Chassis for the electronics of a mains-powered instrument, and its earth point. Datum: plate centre; x right, y rear, in mm.

- It rests on plastic bosses and is fixed by 2.9 screws at (-150, ±84), (45, 24), (110, 84), (140, -84), (-53.5, 46), (-53.5, 14), (-90, -7.5).
- Control board: M3 supports at x -158 and -68, y 5 and 63.
- High-voltage board: M3 supports at (48.5, 55.5), (-38, -86), (-38, 30), (-38, 86), (0, -16), (108, -8), (135, 86), (154, -86).
- Both boards sit 12 above the plate's underside.
- Power supply, 0.2 kg: M3 screws from below at (-76, -82.5) and (-76, -27.5).
- M4 earth stud at (-100, 84).
- The case leaves 331 in width, and y -99 to 100 between its posts.
- Dry, indoors. Yearly need: 1,000.

An earth point and a dozen board supports on one part suggest sheet steel: it conducts, and standoffs and stud press straight into it. Galvanised DX51D needs no paint, which would insulate the earth joint. At 1.2 mm it is thick enough for self-clinching parts, which need about 1 mm.

The plate is 328 x 196 mm. A flat sheet of that length would flex between its screws, so a 10 mm flange is folded up along the front and rear edges. The bends have a 1.2 mm inside radius, equal to the thickness.

All holes are laser-cut, so their irregular pattern needs no punch tool. They are 4.2 mm for standoffs, 4 for the stud, 3.8 for the case screws and 3.4 for the supply. The standoff holes nearest a flange end 7.5 mm short of the bend, so folding doesn't distort them. The outermost ones have their centres 6 mm from the side edge, which leaves enough metal for pressing.

The model, in build123d:

```python
"""Base plate."""

from build123d import *

PORT_Y = 34
PLATE_T = 1.2
PLATE_W = 328
PLATE_D = 196
PLATE_R = 1.2
FLANGE = 10
PLATE_SCREWS, FILM_SCREWS = [(-150, -84), (-150, 84)], [(45, 24), (110, 84), (140, -84)]
STANDOFF_D = 4.2
CONTROL_AT = (-113, PORT_Y)
CONTROL_PITCH = (90, 58)
PULSE_AT = (58, 0)
PULSE_HOLES = [(-9.5, 55.5), (-96, -86), (-96, 30), (-96, 86), (-58, -16), (50, -8), (77, 86), (96, -86)]  # clear of the high voltage
SUPPLY_AT = (-76, -55)
SUPPLY_HOLES = 55
STUD_AT = (-100, 84)
TIES = [(-53.5, 46, 0), (-53.5, 14, 0), (-90, -7.5, 90)]
grid = lambda w, h, at=(0, 0): [(at[0] + i * w / 2, at[1] + j * h / 2) for i in (-1, 1) for j in (-1, 1)]
CONTROL_HOLES = grid(*CONTROL_PITCH)
STANDOFFS = [(x0 + x, y0 + y) for (x0, y0), holes in ((CONTROL_AT, CONTROL_HOLES), (PULSE_AT, PULSE_HOLES)) for x, y in holes]
PLATE_BOSSES = [*PLATE_SCREWS, *FILM_SCREWS, *[tie[:2] for tie in TIES]]
SUPPLY_SCREWS = [(SUPPLY_AT[0], SUPPLY_AT[1] + side * SUPPLY_HOLES / 2) for side in (-1, 1)]


def plate_flat(depth):
    """The base plate's floor, run on to depth."""
    with BuildSketch() as flat:
        Rectangle(PLATE_W, depth)
        for points, d in ((PLATE_BOSSES, 3.8), (SUPPLY_SCREWS, 3.4), (STANDOFFS, STANDOFF_D), ([STUD_AT], 4)):
            with Locations(*points):
                Circle(d / 2, mode=Mode.SUBTRACT)
    return flat.sketch


with BuildPart() as plate:
    with BuildSketch(Plane.YZ):
        with BuildLine():
            y, z = PLATE_D / 2 - PLATE_T / 2, PLATE_T / 2
            FilletPolyline((-y, FLANGE), (-y, z), (y, z), (y, FLANGE), radius=PLATE_R + PLATE_T / 2)
        trace(line_width=PLATE_T)
    extrude(amount=PLATE_W / 2, both=True)
    extrude(plate_flat(PLATE_D + 1), FLANGE, mode=Mode.INTERSECT)

result = plate.part
```
